An outrunner motor hangs from this piece and drives a weapon bar below it. Origin: the motor's axis, y rearward. Two a year.

- Four standoffs, 8 mm outside with M4 threads, support it at (±31.5, 9) and (±21, 26).
- The motor's 49 mm base has four M4 threads on a 19 mm radius, at (±8.6, ±16.9), 6.5 deep.
- A bearing lower down fixes the shaft's true position, so the motor must be able to shift slightly before it is tightened.
- A hit on the bar can push the motor sideways with 1,080 N.
- From the front to 3 mm behind the axis, the face leaves only a round space of 26 mm radius. A battery and its strap start 38 mm behind the axis, and side walls stand 70 mm to either side.
- Little weight to spare.

The motor needs a flat, stiff seat and some freedom to find its centre. I rout the plate from 3 mm phenolic laminate: flat as bought, and about half as heavy as aluminium.

All eight screw holes are 4.5 mm for M4, which gives 0.25 mm of shift at each joint. The motor is centred by the lower bearing first and then tightened. After that friction holds it; if it slips, 1,080 N over four hole edges is 1,080 / (4 × 4 × 3) = 22 MPa, which the laminate bears.

The outline follows the room. In front is a 25.5 mm radius disc, half a millimetre inside the face's space and just covering the motor's base. Behind, a 74 mm wide bar from 3.5 to 32 mm takes the standoffs and stops 6 mm short of the battery. The inner corners between the two have a 1.8 mm radius. A 15 mm hole lies over the motor's shaft.

The part in build123d (millimetres):

```python
"""Motor plate. Drawn from the weapon's axis."""

import math
from build123d import *

SIDES = (1, -1)  # left, right


def sin(angle):
    return math.sin(math.radians(angle))


def cos(angle):
    return math.cos(math.radians(angle))


def polar(radius, angle):
    return radius * cos(angle), radius * sin(angle)


CLEAR_M4 = 4.5
WEAPON_Y = -67
MOTOR_SCREWS = [polar(19, a) for a in (63, 117, 243, 297)]
HOUSING_FEET = [(31.5, -7), (27.5, 18)]
POSTS = [(31.5, 9), (21, 26)]
HOUSING_SCREWS, STANDOFFS = ([(s * x, y) for x, y in places for s in SIDES] for places in (HOUSING_FEET, POSTS))
TOP_PLATE_T = 3
TOP_PLATE_R = 25.5
TOP_PLATE_X, TOP_PLATE_Y, TOP_PLATE_BORE = 37, (-63.5, -35), 15

front, rear = (y - WEAPON_Y for y in TOP_PLATE_Y)
with BuildPart() as plate:
    with BuildSketch() as plan:
        with Locations((0, (front + rear) / 2)):
            RectangleRounded(2 * TOP_PLATE_X, rear - front, 3)
        Circle(TOP_PLATE_R)
        fillet(plan.vertices().filter_by(lambda v: abs(v.Y - front) < 0.01 and abs(v.X) < TOP_PLATE_R), 1.8)
        Circle(TOP_PLATE_BORE / 2, mode=Mode.SUBTRACT)
        with Locations(*MOTOR_SCREWS, *STANDOFFS):  # their play lets the motor line up with the bearing below
            Circle(CLEAR_M4 / 2, mode=Mode.SUBTRACT)
    extrude(amount=TOP_PLATE_T)

result = plate.part
```
